This part closes the top of a driverless forklift's front module, in front of and beside the mast. Sizes run from the centre line and, along the slope, from the roof's front edge.

- The side walls' outer faces are 765 mm out; their tops lie about 85 mm below the roof's top. The rear bulkhead is 470 mm back.
- The roof's front edge is welded to the front wall, which leans back by 3°; the roof rises by 4° toward the mast.
- The mast's well, open to the rear, has walls at ±512 mm and 238 mm back.
- An emergency stop button on each side, 70 mm back, faces up and outward at 45°. It sits in a 74 mm plate; its nut behind is 31 mm across.
- A sensor tower of about 30 kg stands on M8 screws at ±155 mm, 40 and 130 mm back. Its cables come down at ±97 mm, 79 mm back.
- Two gussets under the roof, 502 mm out and 235 mm long, each bring in 1.9 kN m from a mast stay.
- 60 a year, painted, with no press dies.

The roof is a structural part, because the gussets push and pull on it with about 1,900/0.235 = 8 kN each. It is 8 mm S235, which also gives the tower's four M8 screws a full diameter of thread.

One laser-cut plate with two brake bends does the whole job. The flat is about 1,350 mm wide. Each side turns down by 45° over an inside radius of 16 and lands on the side wall, and that slope is also the face the stop buttons need.

Each shoulder has a 50 mm hole, which clears the button's nut while the 74 mm plate still covers its rim by 12 mm all round.

The mast's well is a notch 1,024 mm wide and 230 deep with 20 mm corner radii, so the plate butts on the well's walls for welding. Two 40 mm holes let the tower's cables through.

The part in build123d (millimetres):

```python
"""Front roof."""

from functools import cache
from math import acos, cos, radians, sin, tan
from build123d import *

DEPTH = {"front": 565, "rear": 505}  # of the two modules
RISE = {"front": 0, "rear": 155}  # the rear module is the taller
DECK_Z = 355
WALL_X, WALL_Y, WALL_T, WALL_R, LEAN = 765, 20, 8, 16, 3
EAVE, ROOF_X, SHOULDER, ROOF_SLOPE = 1428, 685, 45, 4
ROOF_Z = EAVE + WALL_X - ROOF_X + WALL_T * cos(radians(SHOULDER))
RECESS_X = 512
RECESS_Y = 335
BUTTON_DOWN = 62
BUTTON_Y = {"stop": 70, "key": 190, "reset": 280, "start": 360}
BUTTON_WELL = 50
TOWER_X = 97
TOWER_Y = 168
TOWER_BOLTS = [(x, y) for x in (-155, 155) for y in (40, 130)]
CUT, BASE = Mode.SUBTRACT, (Align.CENTER, Align.CENTER, Align.MIN)


def outline(*corners):
    """A face through corners (x, y) or (x, y, radius)."""
    points, runs = [Vector(*c[:2]) for c in corners], []
    for k, corner in enumerate(corners):
        here = points[k]
        back, on = (points[k - 1] - here).normalized(), (points[(k + 1) % len(points)] - here).normalized()
        if len(corner) > 2 and corner[2]:
            r, half = corner[2], acos(back.dot(on)) / 2
            runs.append((here + back * (r / tan(half)), here + (back + on).normalized() * (r / sin(half) - r), here + on * (r / tan(half))))
        else:
            runs.append((here,))
    edges = []
    for run, following in zip(runs, runs[1:] + runs[:1]):
        if len(run) > 1:
            edges.append(Edge.make_three_point_arc(*run))
        if (run[-1] - following[0]).length > 1e-6:
            edges.append(Edge.make_line(run[-1], following[0]))
    face = Face(Wire(edges))
    return face if face.normal_at().Z > 0 else -face


def both(*corners):
    """The right half's corners, followed by their mirror images."""
    return [*corners, *((-c[0], *c[1:]) for c in reversed(corners))]


def oblong(x0, x1, y0, y1, r=0):
    return outline((x0, y0, r), (x1, y0, r), (x1, y1, r), (x0, y1, r))


def bend(on, a, b, angle, r, t):
    """Bends a sheet down at its edge a to b. The sheet lies under the plane and right of that edge. Gives the flange's plane."""
    start, end = on.from_local_coords(a), on.from_local_coords(b)
    edge = Plane(start, end - start, on.z_dir)
    axis = Axis(start - on.z_dir * (r + t), start - end)
    revolve(Face(Wire.make_polygon([start, end, end - on.z_dir * t, start - on.z_dir * t])), axis, angle)
    normal = edge.z_dir * cos(radians(angle)) + edge.y_dir * sin(radians(angle))
    return Plane(axis.position + normal * (r + t), edge.x_dir, normal)


def block(x0, x1, y0, y1, z0, z1, r=0, mode=Mode.ADD):
    extrude(Plane.XY.offset(z0) * oblong(x0, x1, y0, y1, r), z1 - z0, mode=mode)


def rounds(d, z0, z1, points=((0, 0),), on=Plane.XY, mode=Mode.ADD):
    with Locations(*(on.location * Pos(x, y, z0) for x, y in points)):
        Cylinder(d / 2, z1 - z0, align=BASE, mode=mode)


def holes(d, z0, z1, points=((0, 0),), on=Plane.XY):
    rounds(d, z0, z1, points, on, CUT)


def roof_plane(end):
    """The roof's top, from where it meets the end wall."""
    z = ROOF_Z + RISE[end]
    y = WALL_Y + (z - DECK_Z) * tan(radians(LEAN)) + WALL_T / cos(radians(LEAN))
    return Plane((0, y, z), (1, 0, 0), (0, -sin(radians(ROOF_SLOPE)), cos(radians(ROOF_SLOPE))))


def roof_run(end, y, under=WALL_T):
    """How far along the roof a line so far under its top reaches y."""
    return (y - roof_plane(end).origin.Y - under * sin(radians(ROOF_SLOPE))) / cos(radians(ROOF_SLOPE))


def shoulder_seat(side, which):
    """A button's place on the roof's shoulder."""
    a = radians(SHOULDER)
    return Plane((side * (ROOF_X + BUTTON_DOWN * cos(a)), BUTTON_Y[which], -BUTTON_DOWN * sin(a)), (0, 1, 0), (side * sin(a), 0, cos(a)))


def roof(end):
    """Its shoulders come down on the side walls, and carry the buttons."""
    a = radians(SHOULDER)
    setback = (WALL_R + WALL_T) * tan(a / 2)
    flat, leg, run = ROOF_X - setback, (WALL_X - ROOF_X) / cos(a) - setback, roof_run(end, DEPTH[end] - WALL_T, WALL_T + 5)
    ahead, short = 70 * tan(radians(LEAN + ROOF_SLOPE)), run - roof_run(end, DEPTH[end] - WALL_T, ROOF_Z - EAVE)
    with BuildPart() as p:
        extrude(oblong(-flat, flat, 0, run), -WALL_T)
        shoulder = bend(Plane.XY, (-flat, 0), (-flat, run), SHOULDER, WALL_R, WALL_T)
        extrude(shoulder * outline((0, 0), (run, 0), (run - short, leg), (-ahead, leg)), -WALL_T)
        mirror(about=Plane.YZ)
        for side, which in buttons(end):
            holes(BUTTON_WELL, -WALL_T, 0, on=shoulder_seat(side, which))
        if end == "front":
            block(-RECESS_X, RECESS_X, roof_run(end, RECESS_Y - WALL_T), run + 50, -WALL_T, 0, 20, CUT)
            holes(8, -WALL_T, 0, TOWER_BOLTS)
            holes(40, -WALL_T, 0, both((TOWER_X, roof_run(end, TOWER_Y))))
    return p.part


def buttons(end):
    return [(-1, "stop"), (1, "stop")] + [(-1, which) for which in ("key", "reset", "start") if end == "rear"]


@cache
def make_front_roof():
    return roof("front")


result = make_front_roof()
```
